- Keeps oil mist and dust (IP54) out of the chamber that holds a motor's angle sensor.
- Lies between a flat iron face and a cast cover. Diameters are about the shaft axis:
  - the chamber's mouth is 100 mm, with a 0.5 mm chamfer
  - the cover's flange is 130 mm outside
  - four round pads, 8 mm across on a 115 mm circle, hold the cover 2 mm off the face; its screws pass through them
- A cable groove 8 mm wide crosses the face under the seal; a soft block fills it flush.
- The face reaches about 105 °C.
- The cover comes off for service and goes back by hand.
- 2,000 needed yearly.

The pads fix the gap at 2 mm, so the seal must fill it with little force and spring back after service. Closed-cell silicone sponge does that and stands 105 °C. At 3 mm free thickness it is squeezed by a third, which takes up the unevenness of a cast flange and of the filled groove.

The ring runs from 101 to 130 mm, so it starts at the chamfer's edge and ends flush with the flange. Four 8.5 mm holes clear the pads by 0.25 mm all round; sponge caught under a pad would hold the gap open. Each hole leaves 2.75 mm of ring on its chamber side, so the seal is unbroken inside the screws.

The shape is flat, so a steel-rule die cuts outline and holes in one stroke.

The part in OpenSCAD (millimetres):

```openscad
// Resolver gasket.

$fn = 192;

LEAD = 0.5;  // lead-in chamfer
FOAM_T = 3;
WELL_D = 100;
CAP_D = 130;
CAP_CIRCLE = 115;
CAP_PAD_D = 8;

eps = 0.01;

module circle_of(d, count, start = 0) {
    for (k = [0 : count - 1])
        rotate([0, 0, start + 360 * k / count])
            translate([d / 2, 0, 0])
                children();
}

difference() {
    cylinder(h = FOAM_T, r = CAP_D / 2);

    translate([0, 0, -eps])
        cylinder(h = FOAM_T + 2 * eps, r = WELL_D / 2 + LEAD);

    // CAP_SCREWS
    circle_of(CAP_CIRCLE, 4)
        translate([0, 0, -eps])
            cylinder(h = FOAM_T + 2 * eps, r = (CAP_PAD_D + LEAD) / 2);
}
```
